Each drive wheel of a 3.92 kg floor robot hangs on a swinging gear case, which this piece closes on its outer side; left and right cases are mirror images, and 400,000 covers a year serve both. In mm along the arm from its pivot and outward from the case's rim, the case is a band round circles of R14.2 at 0, R19.8 at 34.8 and R23.6 at 60.4, with end bores of R12.5 and R21.9, screw bosses at (21.5, ±14.6) and (44.5, ±18.2), Ø2 gear pins at 15 and 34.8 reaching 0.9 out, and a Ø6 wheel journal at 60.4 reaching 1.6. The gears on the pins and the journal's Ø9 shoulder end 0.6 inside the rim. The arm pivots in a Ø8.2 hole through a 2.4 wall that begins 4.3 out, and stops upward against a roof 23.6 above the wheel's axis; up to 39 N acts on the wheel 24 inboard, with a ball bearing 14.5 inboard.

This cover is a bearing plate as well as a lid. Glass-filled PA6 keeps the gear centres stiff, and moulding puts every seat in one piece.

The plate is 1.8 mm thick. All its features are symmetrical about the arm's centre line, so one mould serves both sides of the robot. Tongues 1.5 mm deep fit the case's two round ends with 0.04 mm of play, so they centre the cover and not the screws.

The journal runs in a 6.2 mm bore. Its share of the wheel load is 39 N × 9.5 / 15.2 = 24 N, or 2 MPa over 6 × 2 mm. The gear pins end in blind seats with a lead-in, so the cover finds them as it closes.

A hollow Ø8 trunnion forms the outer pivot. An Ø11 collar stops 0.2 mm short of the wall and takes side thrust. The plate's round end has the 23.6 mm radius that meets the roof, so its edge is the arm's upper stop.

CAD program (CadQuery, mm):

```python
"""Arm cover. x runs along the arm from its pivot and z outward; the case's rim lies at z = 12."""

import math
import cadquery as cq

WALL = 2.4  # shell and chassis
THIN = 1.8  # covers, cases and ducts
DRAFT = 1.0
PLAY = 0.2  # running fit in a moulding
SMALL = 2.2  # thread-forming screws
CLEAR = {SMALL: 2.5}
PINION, A_LARGE, A_SMALL = (0.5, 12, 0.35), (0.5, 48, -0.35), (0.6, 12, 0.35)
B_LARGE, B_SMALL = (0.6, 54, -0.35), (0.8, 14, 0.25)
WHEEL_GEAR = (0.8, 50, -0.25)
TIP_ROOM = 0.6
HIGH = (7.3, 11.4)
CASE_DEPTH = 12
PIN_D, PIN_L, PIN_Z = 2, 12, 0.9  # ISO 2338, a light press at one end, and shut in between two blind seats
TONGUE_T, TONGUE_H, TONGUE_PLAY = 1.2, 1.5, 0.04  # tongues centre each cover in its case
ARM_X = 130.5
ARM_ENDS = (14.2, 23.6)
TRUNNION_D = 8
WELL_X = (105, 146.8)


def tan(angle):
    return math.tan(math.radians(angle))


def polar(r, angle, about=(0, 0)):
    return about[0] + r * math.cos(math.radians(angle)), about[1] + r * math.sin(math.radians(angle))


def post(at, d, z0, z1, draft=DRAFT):
    """A round pad, narrowing from z0 toward z1 by the draft."""
    high = abs(z1 - z0)
    return cq.Workplane(obj=cq.Solid.makeCone(d / 2, d / 2 - high * tan(draft), high, cq.Vector(*at, z0), cq.Vector(0, 0, z1 - z0)))


def disc(at, d, z0, z1):
    return cq.Workplane("XY", origin=(*at, z0)).circle(d / 2).extrude(z1 - z0)


def turned(points, at=(0, 0), plane="XZ"):
    """A section of (radius, z) revolved about an upright axis."""
    return cq.Workplane(plane, origin=(*at, 0)).polyline(points).close().revolve(360, (0, 0, 0), (0, 1, 0))


def pitch_r(gear):
    return gear[0] * gear[1] / 2


def tip_r(gear):
    return pitch_r(gear) + gear[0] * (1 + gear[2])


def apart(a, b):
    return pitch_r(a) + pitch_r(b)


def case_r(gear):
    return tip_r(gear) + TIP_ROOM + THIN


def train(stages):
    """The axes of a gear train, from the motor's."""
    axes = [(0, 0)]
    for stage in stages:
        axes.append((axes[-1][0] + apart(*stage), 0))
    return axes


WHEEL_STAGES = [(PINION, A_LARGE), (A_SMALL, B_LARGE), (B_SMALL, WHEEL_GEAR)]
WHEEL_AXES = train(WHEEL_STAGES)
CIRCLES = [((0, 0), ARM_ENDS[0]), (WHEEL_AXES[2], case_r(B_LARGE) + 0.8), (WHEEL_AXES[3], ARM_ENDS[1])]
SCREWS = [(21.5, 14.6), (21.5, -14.6), (44.5, 18.2), (44.5, -18.2)]
TONGUES = [(0, 110, 250), (2, -80, 80)]


def case_plan():
    """A band drawn tight round the three circles of the case."""
    (a, ra), (b, rb), (c, rc) = CIRCLES
    # headings of the tangent points on the upper side
    u = math.degrees(math.acos((ra - rb) / math.dist(a, b)))
    v = math.degrees(math.acos((rb - rc) / math.dist(b, c)))
    return (
        cq.Workplane("XY", origin=(0, 0, CASE_DEPTH))
        .moveTo(*polar(ra, u, a))
        .lineTo(*polar(rb, u, b))
        .threePointArc(polar(rb, (u + v) / 2, b), polar(rb, v, b))
        .lineTo(*polar(rc, v, c))
        .threePointArc(polar(rc, 0, c), polar(rc, -v, c))
        .lineTo(*polar(rb, -v, b))
        .threePointArc(polar(rb, -(u + v) / 2, b), polar(rb, -u, b))
        .lineTo(*polar(ra, -u, a))
        .threePointArc(polar(ra, 180, a), polar(ra, u, a))
        .close()
    )


def pin_seat(at, mouth, end):
    """A blind seat that finds its pin with a lead-in."""
    r, lead = (PIN_D + 0.05) / 2, 0.4
    return turned([(0, mouth), (r + lead, mouth), (r, mouth + lead), (r, end), (0, end)], at)


def tongue(k, a0, a1, draft=5):
    """An arc of a ring under the plate, drafted on all sides."""
    at, r = CIRCLES[k]
    outside = r - THIN + (CASE_DEPTH - THIN) * tan(0.7) - TONGUE_PLAY
    inside, lean, tip = outside - TONGUE_T, TONGUE_H * tan(draft), CASE_DEPTH - TONGUE_H
    ring = turned([(inside, CASE_DEPTH), (outside, CASE_DEPTH), (outside - lean, tip), (inside + lean, tip)], at, "YZ")
    wedge = (
        cq.Workplane("XY", origin=(*at, CASE_DEPTH))
        .polyline([(0, 0), polar(200, a0), polar(200, a1)])
        .close()
        .extrude(-TONGUE_H, taper=draft)
    )
    return ring.intersect(wedge)


def gear_cover():
    """The plate that closes a gear case."""
    part = case_plan().extrude(THIN)
    boss, pin_end = HIGH[1] + 0.2, PIN_Z + PIN_L
    for at in WHEEL_AXES[1:-1]:
        part = part.union(post(at, 5.5, CASE_DEPTH, boss))
    for k, a0, a1 in TONGUES:
        part = part.union(tongue(k, a0, a1))
    for at in WHEEL_AXES[1:-1]:
        part = part.cut(pin_seat(at, boss, pin_end + 0.05))
    for at in SCREWS:
        part = part.cut(disc(at, CLEAR[SMALL], CASE_DEPTH, CASE_DEPTH + THIN))
    return part


face, collar = CASE_DEPTH + THIN, WELL_X[1] - ARM_X - PLAY
cover = (
    gear_cover()
    .union(disc((0, 0), TRUNNION_D + 3, face, collar))
    .union(disc((0, 0), TRUNNION_D, collar, collar + WALL + PLAY))
    .union(disc(WHEEL_AXES[-1], 10, CASE_DEPTH - 0.4, CASE_DEPTH))
    .cut(post((0, 0), TRUNNION_D - 3, collar + WALL + PLAY, face))
    .cut(disc(WHEEL_AXES[-1], 6 + PLAY, CASE_DEPTH - 1, face))
)

result = cover
```
